A small motor cools itself with a fan on its rotor, inside the housing. It must blow equally well both ways, at up to 9,200 rpm. Zero is the core's coated rear face; rearward is plus.
- Housing: bore 38.4 mm; four outlets from 4.75 to 11.75.
- Magnets: bore 29.4, ending at 3.25. The rotor goes in from the rear.
- Coil ends: up to 11.1 from the axis, ending at 7.6.
- Wire hooks: up to 8.4 from the axis, from 8.3 to 11.4.
- Brush gear starts at 12.
- The core has five slots at 72°, with mouths 1.8 wide between radii 12.6 and 14.1. The fan may use them to take its drive, and is put on last, along the shaft.
- 500,000 a year, at the lowest piece price.

Running both ways rules out curved blades, so twelve flat radial ones do the work. I mould the fan in PA6: light, tough and cheap, with no insert.

The blades reach 35 mm across only from 5 on, behind the magnets and level with the outlets. Ahead of that, they narrow to fit inside the magnets' bore. The tips stay 1.7 clear of the housing.

Two rings tie the blades. The front one lies on the core between radii 12.3 and 14.1, outside the coil ends. The rear one lies between 9.5 and 11.5, behind the coils and round the hooks. Seen along the shaft the two don't overlap, so a plain two-part mould makes the fan without slides. The blades thin from 1.15 to 0.9 mm for release.

Five pegs, 1.5 square and 3 long, enter the slot mouths and carry the drive; glue only keeps the fan from lifting. It stands 10.8 behind the core and stops 1.2 short of the brush gear.

The part in CadQuery (millimetres):

```python
"""Fan."""

import cadquery as cq

PLAY = 0.1
DRAFT = 0.6  # degrees, on mouldings
POLES = 5  # teeth, coils and bars
TIP_CORNER = 0.3
BLADES, FAN_D, FAN_H, BLADE_T, BLADE_TIP_T, BLADE_CORNER = 12, 35, 10.8, 1.15, 0.9, 0.8
FAN_RING_T, FAN_BASE, FAN_TOP = 1.5, (12.3, 14.1), (9.5, 11.5)
BLADE_NECK, BLADE_SHOULDER = (14.25, 4), 5  # clears the magnets' ends
FAN_PEG_W, FAN_PEG_L = 1.5, 3


def blade_edge():
    """The blades' front edge, from the small ring out to the tip."""
    return [(FAN_TOP[1], FAN_H - FAN_RING_T), (FAN_BASE[0], FAN_RING_T), (FAN_BASE[1], FAN_RING_T), BLADE_NECK, (FAN_D / 2, BLADE_SHOULDER)]


root = FAN_TOP[1] - FAN_RING_T / 3
corners = [*blade_edge(), (FAN_D / 2 - PLAY, FAN_H), (root, FAN_H), (root, FAN_H - FAN_RING_T)]
outline = cq.Sketch().polygon([*corners, corners[0]]).vertices(">(1,1,0)").fillet(BLADE_CORNER)
sweep = cq.Workplane("YZ").placeSketch(outline).revolve(360, (0, 0), (0, 1))
blade = (
    cq.Workplane("YZ")
    .polyline([(-BLADE_T / 2, 0), (BLADE_T / 2, 0), (BLADE_TIP_T / 2, FAN_H), (-BLADE_TIP_T / 2, FAN_H)])
    .close()
    .extrude(FAN_D)
    .intersect(sweep)
)

fan = cq.Workplane("XY").circle(FAN_BASE[1]).circle(FAN_BASE[0]).extrude(FAN_RING_T)
top_ring = (
    cq.Workplane("XY", origin=(0, 0, FAN_H - FAN_RING_T))
    .circle(FAN_TOP[1])
    .circle(FAN_TOP[0])
    .extrude(FAN_RING_T)
)
fan = fan.union(top_ring)
for i in range(BLADES):
    fan = fan.union(blade.rotate((0, 0, 0), (0, 0, 1), i * 360 / BLADES))

# Pegs key it into the mouths of the slots
peg = (
    cq.Workplane("XY")
    .placeSketch(cq.Sketch().rect(FAN_RING_T, FAN_PEG_W).vertices().fillet(TIP_CORNER))
    .extrude(-FAN_PEG_L, taper=DRAFT)
    .translate((sum(FAN_BASE) / 2, 0, 0))
)
for i in range(POLES):
    fan = fan.union(peg.rotate((0, 0, 0), (0, 0, 1), i * 360 / POLES))

result = fan
```
